A cover for the left side of a spray robot's upper arm, at the elbow. Behind it the cable harness makes a loop, which fitters must be able to reach. Origin: elbow axis on the arm's machined side face; y forward, z up; heights outward.
- The arm's edge is a band round three circles: 0/0, radius 55; 26/−177, radius 22; −53/−203, radius 22. The cover should continue it smoothly.
- Threads: M4 at y/z −49/8, 32/38, 46/−90, 39/−189, −30/−213, −63/−169.
- A gasket, 0.8 mm thick when squeezed, lies on a 6 mm wide land along the edge and on 11 mm bosses round the threads.
- The harness loop rises to a height of 7.
- Up to 0.1 bar of air inside.
- Overspray outside, wiped off with solvent every shift, so no sharp edges or deep corners.
- 400 a year.

The cover is a shallow dish that has to stay flat at its rim and stand up to solvent. I cast it in sand from A356: at 400 a year a pattern is enough, and painted aluminium takes the daily wiping.

The top is 4 mm thick and the sides about 5. At 0.1 bar the air pushes on about 29,000 mm² with some 290 N, roughly 50 N a screw, so the wall is set by casting and handling, not by load. The outside is 19 mm high, which leaves 8 mm above the harness loop. The sides round over into the top, so a cloth runs across without catching, and the same slope lets the pattern draw.

Only the rim is faced, for the gasket. The screws sit in 8.5 mm recesses with 4.2 mm of metal under their heads. All six are opened through the side, so the cloth reaches in. The sixth lies farthest from the edge, at 9 mm; as a closed pocket it would be 9 to 14 mm deep and need a brush, and the brief allows no deep corners. So it too has a slot 8.5 mm wide from the screw out through the side, level with the recess's floor. Milling leaves the edges of the recesses and the rim sharp, so they get a 0.3 mm chamfer before painting: the rim on the mill, the recesses by hand, because their edges run over the rounded side. The program draws these edges square.

The part in build123d (millimetres):

```python
"""Left fork cover. Origin: shoulder axis in the arm's mid-plane; x to the right, y forward, z up.
The brief's datum lies at x = -86, z = 415, and its heights run toward -x."""

import math
from typing import NamedTuple
from build123d import *

UPPER_ARM = 415  # shoulder axis to elbow axis
STOCK = 2  # machining stock on cast faces and in cored bores
PRINT = 20  # how far a core stands out of its casting
DRAFT = 0.02
GASKET = 0.8
COVER_WALL = 4
COVER_SEAT = 5  # seam to the seat of a cover's screws
LEAD_IN = 0.5  # chamfer at the mouth of a bored seat
PITCH = {3: 0.5, 4: 0.7, 5: 0.8, 6: 1, 10: 1.5, 13.16: 1.337}
CLEAR = {3: 3.4, 4: 4.5, 5: 5.5, 6: 6.6, 10: 11}
SEAM = 86
SIDE = 105
PRONG_R, FORK_EDGE = 55, 13
FORK_SIDE = ((-53, 212), (26, 238))
FORK_CORNER = 22
FORK_SCREWS = [(-49, 423), (32, 453), (46, 325), (39, 226), (-30, 202), (-63, 246)]
FORK_CLAMP = (-6, 277)
SLOT_PLAY = (1, 0.02)  # of a dowel that only clocks a piece, along and across its slot
FLIP = Rot(180, 0, 0)
UPRIGHT = Location()
ACROSS = Location(Plane.YZ)  # its z is the link's x
BEHIND = Location(Plane.XZ)  # its z is the link's -y
ABOVE = (Align.CENTER, Align.CENTER, Align.MIN)


class Holes(NamedTuple):
    """Like holes. Each place lies on the face, with its z out of the metal.
    kind: drill, tap (blind), tap through, ream, seat (flat floor), fit (bored to H7), sink (countersink), groove (inside a bore),
    face (stock cut away above the place) or collar (stock cut away round a spigot that stands on the place)."""
    kind: str
    d: float
    depth: float
    places: list


class Facing(NamedTuple):
    """A rectangle of stock that is milled away down to its place."""
    place: Location
    size: tuple
    depth: float = 2 * STOCK


class Notch(Facing):
    """A Facing that opens a counterbore toward its +x."""


class ShimSeat(NamedTuple):
    """A shallow slot with round ends, milled along a rib. Its place lies on the face, with its x along the rib."""
    place: Location
    size: tuple
    depth: float


class PinSlot(NamedTuple):
    """Takes a dowel of diameter d. Its place lies on the face, with its x in line with the pilot or the dowel that locates the piece."""
    place: Location
    d: float
    depth: float

    @property
    def size(self):
        return self.d + sum(SLOT_PLAY), self.d + SLOT_PLAY[1]


def spots(frame, z, points, flip=False):
    return [frame * Pos(u, v, z) * (FLIP if flip else UPRIGHT) for u, v in points]


def tap_drill(d):
    return round(d - PITCH[d], 1)


def cut_holes(holes):
    """Cuts a table of holes and faced places from the part that is being built."""
    for h in holes:
        if isinstance(h, Facing):
            with Locations(h.place):
                Box(*h.size, h.depth, align=ABOVE, mode=Mode.SUBTRACT)
            continue
        if isinstance(h, (PinSlot, ShimSeat)):
            length, width = h.size
            add(prism(h.place, band([(side * (length - width) / 2, 0, width / 2) for side in (-1, 1)]), -h.depth, 0.5), mode=Mode.SUBTRACT)
            continue
        r = h.d / 2
        profile = {"tap": lambda: [(r, 0.5), (r, -h.depth), (tap_drill(h.d) / 2, -h.depth), (tap_drill(h.d) / 2, -h.depth - 3 * PITCH[h.d])],
                   "fit": lambda: [(r + LEAD_IN, 0.5), (r + LEAD_IN, 0), (r, -LEAD_IN), (r, -h.depth)],
                   "sink": lambda: [(r, 0.5), (r, 0), (r - h.depth, -h.depth)],
                   "face": lambda: [(r, h.depth), (r, 0)],
                   "groove": lambda: [(r, 0), (r, -h.depth)],
                   "collar": lambda: [(r + 8, h.depth), (r + 8, 0)]}.get(h.kind, lambda: [(r, 0.5), (r, -h.depth)])()
        core = r if h.kind == "collar" else 0
        with Locations(*h.places):
            add(spun([(core, profile[0][1]), *profile, (core, profile[-1][1])]), mode=Mode.SUBTRACT)


def spun(profile):
    """The solid that a closed (r, z) profile sweeps about z."""
    return Solid.revolve(Face(Wire.make_polygon([(r, 0, z) for r, z in profile])), 360, Axis.Z)


def band(discs, inset=0):
    """The outline that a band takes round discs (u, v, radius), listed anticlockwise; toward a disc without radius it is bowed out."""
    discs = [(Vector(u, v), r and r - inset) for u, v, r in discs]
    pairs = list(zip(discs, discs[1:] + discs[:1]))
    normals = [(b - a).normalized().rotate(Axis.Z, -math.degrees(math.acos((r - s) / (b - a).length))) for (a, r), (b, s) in pairs]
    edges = []
    for ((a, r), (b, s)), before, after in zip(pairs, normals[-1:] + normals, normals):
        turn = math.degrees(math.atan2(before.cross(after).Z, before.dot(after))) % 360
        if not r:
            edges.append(Edge.make_tangent_arc(edges[-1] @ 1, edges[-1] % 1, b + after * s))
            continue
        edges.append(Edge.make_three_point_arc(a + before * r, a + before.rotate(Axis.Z, turn / 2) * r, a + after * r))
        if s:
            edges.append(Edge.make_line(a + after * r, b + after * s))
    return Wire(edges)


def lofted(frame, sections, ruled=False):
    """A solid through (z, outline) sections of a frame."""
    return Solid.make_loft([outline.moved(frame * Pos(0, 0, z)) for z, outline in sections], ruled)


def prism(frame, outline, z0, z1):
    return Solid.extrude(Face(outline), (0, 0, z1 - z0)).moved(frame * Pos(0, 0, z0))


def boss(frame, d, z0, z1, at=(0, 0)):
    """A cast boss, d across at z1 and wider toward z0."""
    ends = (d / 2 + DRAFT * abs(z1 - z0), d / 2)
    return Solid.make_cone(*(ends if z1 > z0 else ends[::-1]), abs(z1 - z0)).moved(frame * Pos(*at, min(z0, z1)))


def crown(start, top, edge):
    """(level, inset) along a cover's side, which rounds off toward its top."""
    turns = [math.radians(a) for a in (0, 21, 42, 63, 84)]
    rises = [math.sin(t) / math.sin(turns[-1]) for t in turns]
    return [(start + (top - start) * s, edge * (1 - math.cos(t)) + 2 * DRAFT * abs(top - start) * s) for t, s in zip(turns, rises)]


def cast(skin, cores, holes):
    """A casting as machined: its skin, less its cores, less its table of holes."""
    with BuildPart() as piece:
        add(skin)
        for core in cores:
            add(core, mode=Mode.SUBTRACT)
        cut_holes(holes)
    return piece.part


def toward_edge(outline, at):
    """The distance from a point to an outline, and the angle at which this lies."""
    v = outline.closest_points(Vertex(*at, 0))[0] - Vector(*at)
    return v.length, math.degrees(math.atan2(v.Y, v.X))


def over(z, slope=0):
    """All that lies above a level, which rises toward both sides."""
    return prism(BEHIND, Wire.make_polygon([(0, z), (200, z + 200 * slope), (200, 500), (-200, 500), (-200, z + 200 * slope)]), -200, 200)


def cover_blank(frame, outline, seam, top, edge, screws, thread, wall=COVER_WALL, pads=(), floor=None, recess=None, extra=0.5):
    """A dished cover with stock on its rim, and its core. outline(level, inset) gives its sections; pads are bosses under its top;
    its side is thicker than its top by extra and a little more."""
    way = math.copysign(1, top - seam)
    start = seam + way * (GASKET - STOCK)
    outer = lofted(frame, [(z, outline(z, inset - 0.2)) for z, inset in crown(start, top, edge)])
    with BuildPart() as core:
        add(lofted(frame, [(z, outline(z, inset + wall + extra)) for z, inset in crown(start - way, top - way * wall, edge - wall / 2)]))
        add([boss(frame, (recess or 2 * thread + 0.5) + 5.5, top, start - 2 * way, at) for at in screws], mode=Mode.SUBTRACT)
        for at in pads:
            add(boss(frame, 12, top, top - way * 9, at), mode=Mode.SUBTRACT)
        add(prism(frame, outline(start, wall + extra + 1), start, start - way * PRINT))
        if floor:
            outer &= over(floor - 3, 2 * DRAFT)
            webs = [band([(u, v, 2 * thread), (u, floor, 2 * thread)]) for u, v in screws if v < floor + 3 * thread]  # from the lowest bosses down
            add([prism(frame, web, top, start - 2 * way) for web in webs], mode=Mode.SUBTRACT)
            add(over(floor + wall - 8, 4.5 * DRAFT), mode=Mode.INTERSECT)
    return outer, [core.part]


def cover_holes(frame, outline, seam, top, screws, thread, pads=(), recess=None):
    """The rim's face and the sunk screws; a recess that lies near the edge is opened toward it."""
    way, box, recess = math.copysign(1, top - seam), outline(seam).bounding_box(), recess or 2 * thread + 0.5
    rim, seat, out = seam + way * GASKET, seam + way * COVER_SEAT, way < 0
    edges = [toward_edge(outline(seam), at) for at in screws]
    notches = [Notch(frame * Pos(*at, seat) * Rot(0, 0, angle) * Pos(5) * (FLIP if out else UPRIGHT), (10, recess), abs(top - seat))
               for at, (distance, angle) in zip(screws, edges) if distance < 10]  # as far as a notch reaches
    return [*notches, Facing(spots(frame, rim, [tuple(box.center())[:2]], not out)[0], (round(box.size.X) + 6, round(box.size.Y) + 6)),
            Holes("seat", recess, abs(top - seat), spots(frame, top, screws, out)),
            Holes("drill", CLEAR[thread], COVER_SEAT, spots(frame, seat, screws, out)),
            *[Holes("tap through", 4, 9, spots(frame, top, pads, out))] * bool(pads)]


def prong(x, inset=0):
    """Side outline of the fork at its seams, and of its covers."""
    return band([*[(*at, FORK_CORNER) for at in FORK_SIDE], (0, UPPER_ARM, PRONG_R)], inset)


def fork_cover_blank(side):
    return cover_blank(ACROSS, prong, side * SEAM, side * SIDE, FORK_EDGE, FORK_SCREWS, 4, pads=[FORK_CLAMP] * (side > 0))


def fork_cover_holes(side):
    return cover_holes(ACROSS, prong, side * SEAM, side * SIDE, FORK_SCREWS, 4, [FORK_CLAMP] * (side > 0))


side = -1

# The milled edges of the rim and the recesses are drawn square; they get a 0.3 chamfer before painting
result = cast(*fork_cover_blank(side), fork_cover_holes(side))
```
